- Post that holds a 1,222 mm high glass screen by one edge; 200 a year. Datum: level with the post's foot, in the middle of the 63 x 90 mm outline that it forms with its cover, x toward the screen, y to the back, z up, in mm.
- Its mounting face lies at y = 7. Glass, clamp and boards take the space in front of it.
- It passes a deck opening: x from -31.5 to 32.5, y up to 46. Top at z = 1,437.
- A steel upright bears on the face: M6 screws at x = -7.5 and 15.5, z = 26, 106 and 186.
- Glass clamp: ten M5 screws at x = -14.5, from z = 246, 128 apart.
- A 2 mm front cover is held from the rear edge, the side away from the screen at x = -31.5: five M4 screws at y = -3, from z = 96, 320 apart. It must lie flush.
- Top cap: M4 at x = ±20, y = 12.
- Loads: screen weight 234 N at x = 367; 50 N push along y at x = 703, z = 1,066.

The push twists the post by 50 x 0.70 = 35 N m, so I want a closed chamber. The section is 63 mm wide and 38 mm deep with 5 mm walls. From the top upright screws to the push it turns 35,200 x 880 / (26,000 x 423,000) = 0.003 rad, or 2 mm at the screen's free edge. Bending there stays near 5 N/mm² from the push, at the tip of the cover's leg, and under 6 from the weight.

The mounting wall is 10 mm thick, which gives the M5 and M6 screws full threads without inserts, and room for the cap's screws in its end.

A 5 mm leg runs forward along the rear edge for the cover's screws. It is set in by 2 mm, so the cover lies flush.

One constant section, used at 287 m a year, suits extrusion in 6063-T6. It is sawn, tapped in a jig and powder coated.

CAD program (build123d, mm):

```python
"""Column."""

from build123d import *

HEIGHT = 1775
DECK_Z = 334
PITCH = {3: 0.5, 4: 0.7, 5: 0.8, 6: 1, 8: 1.25, 10: 1.5}
SIDES = (-1, 1)
COLUMN_W, COLUMN_DEPTH, COLUMN_R, CAP_T = 63, 90, 3, 4
COLUMN_L = HEIGHT - CAP_T - DECK_Z
REAR, FORE = -COLUMN_W / 2, COLUMN_W / 2
LAND_Y, LAND_T, COLUMN_WALL, COVER_T, LIP_T, LIP_Y = 7, 10, 5, 2, 5, -12
BAR_SCREW_X = -14.5
BAR_SCREW_ZS = [580 + 128 * k for k in range(10)]
COVER_SCREW_Y, COVER_SCREW_ZS, CAP_SCREW_XS, CAP_SCREW_DEPTH = -3, [430 + 320 * k for k in range(5)], (-20, 20), 10
UPRIGHT_X = 4
UPRIGHT_BOLTS = [(UPRIGHT_X + s * 11.5, z) for z in (360, 440, 520) for s in SIDES]
X, Y, Z = Vector(1, 0, 0), Vector(0, 1, 0), Vector(0, 0, 1)
CUT = Mode.SUBTRACT
ON_BASE = (Align.CENTER, Align.CENTER, Align.MIN)


def facing(point, way, x_dir=None):
    """A place whose z axis points that way."""
    return Location(Plane(point, x_dir=x_dir, z_dir=way))


def rounds(points, way, d, length, mode=Mode.ADD):
    """A boss or a hole from each point."""
    with Locations(*[facing(p, way) for p in points]):
        Cylinder(d / 2, length, align=ON_BASE, mode=mode)


def column_section():
    far = COLUMN_DEPTH / 2
    with BuildSketch() as section:
        Polygon((REAR, far), (REAR, LAND_Y), (REAR + COVER_T, LAND_Y), (REAR + COVER_T, LIP_Y), (REAR + COVER_T + LIP_T, LIP_Y), (REAR + COVER_T + LIP_T, LAND_Y), (FORE, LAND_Y), (FORE, far), align=None)
        fillet(section.vertices().group_by(Axis.Y)[-1], COLUMN_R)
        fillet([v for v in section.vertices() if v.Y < LAND_Y + 1], 0.5)
        with Locations((0, (LAND_Y + LAND_T + far - COLUMN_WALL) / 2)):
            RectangleRounded(COLUMN_W - 2 * COLUMN_WALL, far - COLUMN_WALL - LAND_Y - LAND_T, 3, mode=CUT)
    return section.sketch


with BuildPart() as column:
    extrude(column_section(), amount=COLUMN_L)
    rounds([(BAR_SCREW_X, LAND_Y, z - DECK_Z) for z in BAR_SCREW_ZS], Y, 5, LAND_T, CUT)
    rounds([(x, LAND_Y, z - DECK_Z) for x, z in UPRIGHT_BOLTS], Y, 6, LAND_T, CUT)
    rounds([(REAR + COVER_T, COVER_SCREW_Y, z - DECK_Z) for z in COVER_SCREW_ZS], X, 4, LIP_T, CUT)
    rounds([(x, LAND_Y + LAND_T / 2, COLUMN_L) for x in CAP_SCREW_XS], -Z, 4, CAP_SCREW_DEPTH, CUT)
    rounds([(x, LAND_Y + LAND_T / 2, COLUMN_L) for x in CAP_SCREW_XS], -Z, 4 - PITCH[4], CAP_SCREW_DEPTH + 2, CUT)

result = column.part
```
